We need a roof over the battery bay of a small quadcopter, 200,000 a year. Measure from the aircraft's centre on the ground: x across, y aft, z up.

It rests at z 18.75 on two rails (x ±15.05 to ±16.25, back to y 46), on a bulkhead at y −8.9, and on four 3.6 mm posts with 1.35 mm blind holes at (±17, −8.9) and (±16.9, 30). The battery slides in below from the tail, its top at z 18.5. It carries a rib 1.2 mm wide at x 12, up to z 20, from y −7.3 aft, which must run free.

Ahead of the bulkhead, at (5, −13.6), a pressure sensor tops out at z 18.8. A piece of dry foam, 5 × 5 × 2 mm, must be held lightly on it. The only load is the 28 g battery knocking upward in a fall. Every gram costs flight time.

This is a flat lid with two local bumps, so I mould it in ABS as a 1.2 mm plate, 32.5 mm wide and 56.7 mm long. Four round ears reach the posts, with 2 mm clearance holes for small tapping screws.

The battery's rib gets a groove 2 mm wide and 1.5 mm deep, which leaves 0.4 mm on each side and 0.25 mm above it. The groove is open at the rear, and a 1 mm wall closes over it. That ridge also stiffens the plate lengthwise.

Over the sensor a small hood reaches forward of the plate. Its pocket is 4.8 mm square, so the 5 mm foam stays in by itself during assembly. The pocket's roof is at z 20.6, which squeezes the foam by 0.2 mm.

Ten 7 mm holes take out 10 × 38.5 × 1.2 = 460 mm³, about half a gram. They stop 1 mm short of the ridge. Groove and pocket both open downward, so the mould needs no slides.

The part in build123d (millimetres):

```python
"""Battery deck."""

from math import radians, tan
from build123d import *

WALL, THIN = 1.2, 1.0  # plate, hood, rails and bulkhead; walls round the groove
RIB_DRAFT = 0.6
CLEAR_D = 2
CUP_D = 5.2
PACK_W = 29.4
PACK_TOP = 18.5
PACK_FRONT = -8.3
PACK_PLAY = 0.25
RAIL_X = PACK_W / 2 + PACK_PLAY
RAIL_END = 46
DECK_Z = PACK_TOP + PACK_PLAY
KEY_X, KEY_H, KEYWAY_W = 12, 1.5, 2  # place and height of the rib on top of the battery, and width of the groove in which it runs
BULKHEAD_Y = PACK_FRONT - WALL / 2 - 0.04
DECK_SCREWS = [(17, BULKHEAD_Y), (16.9, 30)]
BOARD_T = 0.8
BOARD_Z = 17
BOARD_TOP = BOARD_Z + BOARD_T
BAROMETER_AT = (5, -13.6)
FOAM_W, FOAM_T, FOAM_R, FOAM_SQUEEZE, BAROMETER_H = 5, 2, 1, 0.2, 1


def slope(angle):
    return tan(radians(angle))


def both_sides(points):
    """The points of a right half, and those of the left half after them."""
    return [*points, *((-p[0], *p[1:]) for p in reversed(points) if p[0])]


def inset(points, by):
    """An anticlockwise polygon with its sides moved inward, all by one distance or each by its own."""
    corners = [Vector(*p[:2]) for p in points]
    lines = []
    for k, (a, b) in enumerate(zip(corners, corners[1:] + corners[:1])):
        inward = Vector(a.Y - b.Y, b.X - a.X).normalized()
        lines.append((inward.X, inward.Y, inward.dot(a) + (by[k] if isinstance(by, list) else by)))
    return [((e * d - b * f) / (a * d - b * c), (a * f - e * c) / (a * d - b * c)) for (a, b, e), (c, d, f) in zip(lines[-1:] + lines, lines)]


def faceted(*levels):
    """The flat-sided solid through polygons, each given as (height, points)."""
    rings = [[Vector(x, y, z) for x, y in points] for z, points in levels]
    sides = [(low[k - 1], low[k], high[k], high[k - 1]) for low, high in zip(rings, rings[1:]) for k in range(len(low))]
    return Solid(Shell([Face(Wire.make_polygon(corners)) for corners in (rings[0], *sides, rings[-1])])).fix().clean()


def outline(points):
    """A sketch from corners (x, y) or (x, y, radius)."""
    with BuildSketch() as sketch:
        Polygon(*[p[:2] for p in points], align=None)
        for x, y, radius in (p for p in points if len(p) > 2 and p[2]):
            fillet(sketch.vertices().sort_by_distance((x, y, 0))[0], radius)
    return sketch.sketch


def oblong(x0, x1, y0, y1, radius=0):
    (x0, x1), (y0, y1) = sorted((x0, x1)), sorted((y0, y1))
    return outline([(x0, y0, radius), (x1, y0, radius), (x1, y1, radius), (x0, y1, radius)])


def drafted(sketch, root, tip, angle=RIB_DRAFT):
    """The sketch, standing or hanging at the height root and narrowing toward the height tip."""
    with BuildPart() as solid:
        extrude(sketch.moved(Pos(0, 0, root)), abs(tip - root), dir=(0, 0, tip - root))
        if angle:
            draft(solid.faces().filter_by(lambda face: abs(face.normal_at().Z) < 0.5), Plane((0, 0, root), z_dir=(0, 0, tip - root)), angle)
    return solid.part


def rib(x0, x1, y0, y1, root, tip):
    """A drafted wall with these sizes at its free edge."""
    (x0, x1), (y0, y1) = sorted((x0, x1)), sorted((y0, y1))
    corners = [(x0, y0), (x1, y0), (x1, y1), (x0, y1)]
    return faceted((root, inset(corners, -abs(tip - root) * slope(RIB_DRAFT))), (tip, corners))


def keyway(y0, y1):
    """The groove for the rib on top of the battery."""
    return rib(KEY_X - KEYWAY_W / 2, KEY_X + KEYWAY_W / 2, y0, y1, DECK_Z - 1, DECK_Z + KEY_H)


HOOD_Z = BOARD_TOP + BAROMETER_H + FOAM_T - FOAM_SQUEEZE


def hood(wall):
    """The deck's hood over the barometer; without a wall, the pocket that grips the foam."""
    half = (FOAM_W - FOAM_SQUEEZE) / 2 + wall
    return drafted(oblong(-half, half, -half, half, FOAM_R + wall).moved(Pos(*BAROMETER_AT)), DECK_Z, HOOD_Z + wall)


def deck_hollows():
    return [keyway(PACK_FRONT - 0.2, RAIL_END + 1), hood(0)]


front, edge = BULKHEAD_Y - 1.8, RAIL_X + 0.1 + WALL
with BuildPart() as deck:
    with BuildSketch(Plane.XY.offset(DECK_Z)):
        add(oblong(-edge, edge, front, RAIL_END, 1))
        with Locations(*both_sides(DECK_SCREWS)):
            Circle(CUP_D / 2 - 0.3)
        with Locations((0, (front + RAIL_END) / 2 + 1)):
            with GridLocations(11, 10, 2, 5):
                Circle(3.5, mode=Mode.SUBTRACT)
        with Locations(*both_sides(DECK_SCREWS)):
            Circle(CLEAR_D / 2, mode=Mode.SUBTRACT)
    extrude(amount=WALL)
    add([hood(WALL), rib(KEY_X - KEYWAY_W / 2 - THIN, KEY_X + KEYWAY_W / 2 + THIN, front + 0.1, RAIL_END - 0.1, DECK_Z, DECK_Z + KEY_H + THIN)])
    add(deck_hollows(), mode=Mode.SUBTRACT)

result = deck.part
```
